A cable chain follows the robot's gantry along the frame and needs something to lie on. Take x from the slot centre of the frame's top rail, positive inboard, and y from the frame's front end.

The rail is 30 mm wide with a flat top and a slot for M6 nuts. Cross beams block it up to y = 120 and from y = 740. The chain is 26 mm wide and 18 mm high, centred on x = 32. Its fixed foot has two M3 holes at y = 439 and 454, whose nuts must be reached from below. The lower run touches down as far forward as y = 160. Nine leads leave the foot rearwards, straight to about y = 680.

Chain and leads weigh under 1 kg. The chain rolls with every gantry move and must not wander inboard. Outdoor use, dust. We build five a year.

With under 1 kg to carry, this is a sheet-metal part: 2 mm 5052-H32, laser-cut, bent once and anodised.

The sheet is 63 mm wide. It lies on the rail and overhangs it inboard, so the chain's two M3 screws come out clear of the rail and their nuts can be reached. Three 6.6 mm holes at y = 190, 375 and 560 hold it to the slot.

It runs from y = 150 to 600. The front end lies just beyond the chain's foremost touchdown, and the rear part carries the leads after they leave the foot. If they lay loose there, the gantry's moves would pull on them behind the chain, so two cable ties hold them to the tray. The ties go through two pairs of 5 mm holes, at y = 480 and 580, each pair at x = 24 and 40, where a tie passes clear of the rail.

The inboard edge is bent up 20 mm. Its top is level with the chain's, and it stands 3 mm from the chain's side, so the chain cannot creep off. The same lip stiffens the overhanging edge. The outboard side needs no lip and stays open for the screws.

The part in build123d (millimetres):

```python
"""Y tray. Here x runs from the robot's middle: the rail's slot centre is at x = -385, and inboard is +x. y is from the frame's front end, and the tray lies on the rail's top at z = 0. The chain is placed at its height in the robot; only the y of its holes is used."""

from build123d import *

PROFILE, HALF = 30, 15
FRAME_W = 800
FRAME_BOTTOM = 220
LEG_L = 780
LEG_TOP = FRAME_BOTTOM + LEG_L
FRAME_TOP = LEG_TOP + PROFILE
OUTER_X = FRAME_W / 2 - HALF
CLEAR = {3: 3.4, 4: 4.5, 5: 5.5, 6: 6.6}
TRAY_T = 2
CHAIN_H = 18
LINK = 25
BEND_LINKS = 4
CHAIN_CAMBER = [-10, 14, -4]
CHAIN_STAND = 1
CHAIN_HOLES = (19, 34)
Y_CHAIN_X, Y_CHAIN_BEND, Y_CHAIN_LINKS = -353, 320, (5, 10)
Y_TRAY_X = (-398, -335)
Y_TRAY_Y = (150, 600)
Y_TRAY_LIP = 20
Y_TRAY_BOLTS = (190, 375, 560)
Y_TRAY_TIES, TIE_HOLE, TIE_PITCH = (480, 580), 5, 16  # pairs of holes for the cable ties that hold the leads behind the chain
HIGH = (Align.CENTER, Align.CENTER, Align.MAX)
EAST, WEST, BACK, FRONT, UP, DOWN = (Vector(v) for v in ((1, 0, 0), (-1, 0, 0), (0, 1, 0), (0, -1, 0), (0, 0, 1), (0, 0, -1)))


def seat(at, normal=UP, along=None):
    """A place whose z is the normal."""
    return Plane(origin=at, x_dir=along, z_dir=normal).location


def bore(d, depth, lead_in=0):
    """A flat-bottomed hole down from each current location."""
    Cylinder(d / 2, depth, align=HIGH, mode=Mode.SUBTRACT)
    if lead_in:
        Cone(d / 2, d / 2 + lead_in, lead_in, align=HIGH, mode=Mode.SUBTRACT)


def bent_strip(points, t, r=None):
    """The section of a bent sheet: points follow one face, and the metal lies to their left."""
    r, line = r or t, [Vector(p) for p in points]
    ways = [(b - a).normalized() for a, b in zip(line, line[1:])]
    lefts = [Vector(-w.Y, w.X) for w in ways]
    shifts = [lefts[0], *((a + b) / (1 + a.dot(b)) for a, b in zip(lefts, lefts[1:])), lefts[-1]]
    other = [p + s * t for p, s in zip(line, shifts)]
    with BuildSketch() as strip:
        with BuildLine():
            Polyline(*line, *other[::-1], close=True)
        make_face()
        for k, (a, b) in enumerate(zip(ways, ways[1:]), 1):
            inside, outside = (other[k], line[k]) if a.cross(b).Z > 0 else (line[k], other[k])
            fillet(strip.vertices().sort_by_distance(inside)[0], r)
            fillet(strip.vertices().sort_by_distance(outside)[0], r + t)
    return strip.sketch


def link_turns(links, travel=0):
    """The angle at each pin of a cable chain whose moving end has gone so far towards the bend."""
    start = links[0] + travel / (2 * LINK)
    return [180 / BEND_LINKS * max(0, min(1, k - start + 1, start + BEND_LINKS - k)) for k in range(sum(links) + BEND_LINKS - len(CHAIN_CAMBER))] + CHAIN_CAMBER


def chain_links(bend, links):
    """The place of each link, from the fixed end on; bend is the first pin of the bend."""
    places = [bend * Pos(-links[0] * LINK, 0)]
    for turn in link_turns(links)[1:]:
        places.append(places[-1] * Pos(LINK, 0) * Rot(Y=-turn))
    return places


def chain_feet(places):
    """The end links' four screw holes, on the sheets that they lie on."""
    return ([places[0] * Pos(LINK - u, 0, -CHAIN_H / 2) for u in CHAIN_HOLES], [places[-1] * seat((u, 0, CHAIN_H / 2 + CHAIN_STAND), DOWN) for u in CHAIN_HOLES])


Y_CHAIN = chain_links(seat((Y_CHAIN_X, Y_CHAIN_BEND, FRAME_TOP + TRAY_T + CHAIN_H / 2), UP, FRONT), Y_CHAIN_LINKS)

with BuildPart() as tray:
    extrude(Plane.XZ.offset(-Y_TRAY_Y[0]) * bent_strip([(Y_TRAY_X[0], 0), (Y_TRAY_X[1], 0), (Y_TRAY_X[1], Y_TRAY_LIP)], TRAY_T), amount=Y_TRAY_Y[1] - Y_TRAY_Y[0], dir=BACK)
    with Locations(*[(-OUTER_X, y, TRAY_T) for y in Y_TRAY_BOLTS]):
        bore(CLEAR[6], TRAY_T)
    with Locations(*[(Y_CHAIN_X, p.position.Y, TRAY_T) for p in chain_feet(Y_CHAIN)[0]]):
        bore(CLEAR[3], TRAY_T)
    with Locations(*[(Y_CHAIN_X + k * TIE_PITCH / 2, y, TRAY_T) for y in Y_TRAY_TIES for k in (-1, 1)]):
        bore(TIE_HOLE, TRAY_T)

result = tray.part
```
